The motor of an underwater grabber needs a dry shell, proved at 2.25 MPa in fresh water. Positions count forward from the gear motor's front face: the motor, 36 mm across, reaches back 100 mm, and its 6 mm cable must run straight back and out through an M12 × 1.5 gland. A mount, 41.9 across, fills 0 to 24 mm and pushes back on the shell with up to 1.5 kN when the jaws close. The nose piece plugs the front with a 41.9 mm spigot, O-rings of 2 mm cord at 31 and 37 mm, a 43 mm neck from 42.3 forward, and a flange at 50. It has three M4 threads round it at 45 mm. A clamp, 12 mm wide with a 48 mm bore, grips the shell at −16 mm. Twelve a year.

One blind shell turned from 6061-T6 bar saves a rear cap and its seals. It is 50 mm across and 170 long, with a 10 mm rear wall bored for the gland and 10 mm of room behind the motor for the cable.

The bore is 38 mm round the motor and steps up to a 42 mm seal land at the motor's face. The mount sits on that step. After chamfers about 119 mm² bears, so 1.5 kN presses with 13 MPa. The pull then runs along the shell to three countersunk M4 screws at the front, 500 N each.

The last 8 mm is widened to 43.2, so that the O-rings pass the screw holes uncut before a 2 mm ramp squeezes them. The wall there is still 3.4 mm.

A groove, 48 mm in diameter and 12.4 wide, takes the clamp and stops the shell from sliding. The outside is anodised.

The model, in CadQuery:

```python
"""Grabber housing."""

import math
import cadquery as cq

CLEAR = {3: 3.4, 4: 4.5, 5: 5.5, 6: 6.6, 8: 9}
SINK = 2.24  # head of an ISO 10642 screw, in diameters
PORT = 12
SQUEEZE = 0.2
EDGE = 0.5
RELIEF_PLAY, RELIEF_PAST, RAMP_L, RIM = 0.4, 3, 2, 0.3  # a housing's mouth is wider than its seals until past the screw holes
PLATE = 12
CRADLE_X = (-295, -205, 145)
WAIST, WAIST_PLAY = 2, 0.4  # what a clamp holds is so much thinner there, between two shoulders
GRAB_X, GRAB_D, GRAB_LAND, GRAB_ROOM, GRAB_REAR, GRAB_WALL = -221, 50, 42, 38, -120, 10
GRAB_SEAT, GRAB_SEAT_Z = GRAB_D - WAIST, [GRAB_X - x for x in CRADLE_X[:2]]
GRAB_MOUTH = 50
GRAB_SCREW_Z = 45


def polar(radius, angle):
    return radius * math.cos(math.radians(angle)), radius * math.sin(math.radians(angle))


def radial(radius, count, z, start=0):
    """Places round a cylinder, pointing outward."""
    return [
        cq.Plane(origin=(*polar(radius, a), z), xDir=(0, 0, 1), normal=(*polar(1, a), 0))
        for a in (start + k * 360 / count for k in range(count))
    ]


def relief_d(land, cord):
    return round(land + 2 * cord * SQUEEZE + RELIEF_PLAY, 1)


def waist(d, width, z):
    """Seat of a clamp."""
    length = width + WAIST_PLAY
    return (
        cq.Workplane("XY", origin=(0, 0, z - length / 2))
        .circle(d / 2 + WAIST)
        .circle(d / 2)
        .extrude(length)
    )


floor = GRAB_REAR + GRAB_WALL
outer, land, room = GRAB_D / 2, GRAB_LAND / 2, GRAB_ROOM / 2
# the seals pass the screw holes free, then climb a ramp onto the land
wide, foot = relief_d(GRAB_LAND, 2) / 2, GRAB_SCREW_Z - RELIEF_PAST

housing = (
    cq.Workplane("XZ")
    .polyline([
        (PORT / 2, GRAB_REAR),
        (outer - 3, GRAB_REAR),
        (outer, GRAB_REAR + 3),
        (outer, GRAB_MOUTH - EDGE),
        (outer - EDGE, GRAB_MOUTH),
        (wide + RIM, GRAB_MOUTH),
        (wide, GRAB_MOUTH - RIM),
        (wide, foot),
        (land, foot - RAMP_L),
        (land, 0),
        (room + EDGE, 0),
        (room, -EDGE),
        (room, floor),
        (PORT / 2, floor),
    ])
    .close()
    .revolve(360, (0, 0, 0), (0, 1, 0))
    .cut(waist(GRAB_SEAT, PLATE, GRAB_SEAT_Z[1]))
)

# Clearance holes for countersunk M4 screws, started EDGE outside the surface
for place in radial(GRAB_D / 2 + EDGE, 3, GRAB_SCREW_Z, 90):
    housing = housing.copyWorkplane(cq.Workplane(place)).cskHole(
        CLEAR[4], SINK * 4 + 2 * EDGE, 90, depth=GRAB_D - GRAB_LAND + EDGE
    )

result = housing
```
